Needed: the driving gear on the motor that swings a robot arm about its upright axis. Distances run along the shaft from the motor's mounting face.

- Shaft: 22 mm, with a shoulder at 6 mm and its end at 45 mm. A 6 mm key stands 2.5 mm proud from 21 to 43 mm. The end has an M6 thread for a screw and a 28 mm washer.
- Mating gear: straight teeth, module 2, 20° pressure angle, 96 teeth, 14 mm wide, from 30 to 44 mm. The axes are 118 mm apart.
- Motor and gear go in together through a 52 mm round opening, whose floor is at 54 mm.
- Torque 9.55 N m steady, about 21 N m at peak, both ways; up to 3,000 rpm.
- It runs in grease, and play between the teeth shows at the arm's tip.
- 600 a year.

The centre distance settles the tooth count: 2 × 118 / 2 − 96 = 22. The tip diameter is then 48 mm, which passes the 52 mm opening with 2 mm all round.

At peak the tooth force is 21 / 0.022 = 955 N. Over the 14 mm of contact, with a form factor of about 0.33, the root sees 955 / (14 × 2 × 0.33) = 103 MPa. The teeth reverse constantly, so wear matters more. Hence 16MnCr5, hobbed, case-hardened and then ground, with each tooth 0.1 mm thinner than nominal for backlash.

The teeth are 18 mm wide, from 27.5 to 45.5 mm, and cover the mating gear with 2.5 and 1.5 mm to spare. Behind them a plain 36 mm hub runs back to the shaft's shoulder. It is smaller than the 39 mm root circle, so the hob runs out freely. The keyway is broached 2.8 mm deep, and at least 5 mm of steel remains between it and the tooth roots.

If gear and shaft both ended at 45 mm, the washer could seat on the shaft and leave the gear loose against its shoulder. The toothed end therefore stands out to 45.5 mm, so that the screw clamps the gear. With a 2 mm washer and a 6 mm head the screw then ends at 53.5 mm, 0.5 mm short of the opening's floor.

CAD program (CadQuery, mm):

```python
"""Pinion."""

import math
import cadquery as cq

LEAD_IN = 0.6
KEYS = {12: (4, 2.5, 1.8), 14: (5, 3, 2.3), 22: (6, 3.5, 2.8), 45: (4, 2.5, 1.8)}  # DIN 6885, by shaft: width, depth in the shaft, depth in the hub; the gear uses only the row for 22
SERVO_SHAFT, SERVO_SHAFT_L = 22, 45
GEAR_MODULE = 2
PINION_TEETH = 22
PINION_T = 18
BACKLASH = 0.1


def polar(r, angle):
    return r * math.cos(math.radians(angle)), r * math.sin(math.radians(angle))


def chamfered(profile):
    """The corners (r, z) of a turned profile; a third number is that corner's chamfer."""
    points = []
    for before, corner, after in zip(profile[-1:] + profile[:-1], profile, profile[1:] + profile[:1]):
        here = cq.Vector(*corner[:2])
        points += [here + (cq.Vector(*p[:2]) - here).normalized() * corner[2] for p in (before, after)] if len(corner) == 3 else [here]
    return [(p.x, p.y) for p in points]


def turned(profile):
    return cq.Workplane("XZ").polyline(chamfered(profile)).close().revolve(360, (0, 0, 0), (0, 1, 0))


def keyway(shaft, z0, z1):
    """The slot in a hub, on the +x side."""
    width, _, depth = KEYS[shaft]
    reach = shaft / 2 + depth
    return cq.Workplane("XY", origin=(reach / 2, 0, z0)).rect(reach, width).extrude(z1 - z0)


def involute_flank(module, teeth, backlash):
    """Radius and half tooth angle at five places from the foot of the involute to the tip."""
    pitch = module * teeth / 2
    base = pitch * math.cos(math.radians(20))
    foot = max(base, pitch - 1.25 * module)
    unwound = lambda r: math.tan(math.acos(base / r)) - math.acos(base / r)
    half = (math.pi * module / 2 - backlash) / (2 * pitch) + unwound(pitch)
    return [(r, math.degrees(half - unwound(r))) for r in (foot + (pitch + module - foot) * k / 4 for k in range(5))]


def tooth_gaps(teeth, z, height):
    root, flank, half = GEAR_MODULE * (teeth / 2 - 1.25), involute_flank(GEAR_MODULE, teeth, BACKLASH), 180 / teeth
    a, b = ([polar(r, half + side * (half - angle)) for r, angle in flank] for side in (-1, 1))
    gap = (
        cq.Workplane("XY", origin=(0, 0, z))
        .moveTo(*a[0])
        .threePointArc(a[2], a[4])
        .lineTo(*polar(flank[-1][0] + 2, half))
        .lineTo(*b[4])
        .threePointArc(b[2], b[0])
        .lineTo(*polar(root, 2 * half - flank[0][1] - 1))
        .lineTo(*polar(root, flank[0][1] + 1))
        .close()
        .extrude(height)
    )
    return cq.Workplane("XY").newObject([gap.val().rotate((0, 0, 0), (0, 0, 1), 2 * half * k) for k in range(teeth)])


PINION_R = GEAR_MODULE * (PINION_TEETH / 2 + 1)
PINION_DRAW = 0.5  # the gear stands so far past the shaft's end, so that the end screw clamps it to the shoulder
PINION_END = SERVO_SHAFT_L + PINION_DRAW
PINION_Z = PINION_END - PINION_T
PINION_HUB = 36
PINION_PROFILE = [(SERVO_SHAFT / 2, 6, LEAD_IN), (PINION_HUB / 2, 6, 0.5), (PINION_HUB / 2, PINION_Z), (PINION_R, PINION_Z, 0.5), (PINION_R, PINION_END, 1), (SERVO_SHAFT / 2, PINION_END, 0.5)]

result = (
    turned(PINION_PROFILE)
    .cut(tooth_gaps(PINION_TEETH, PINION_Z, PINION_T))
    .cut(keyway(SERVO_SHAFT, 0, PINION_END))
)
```
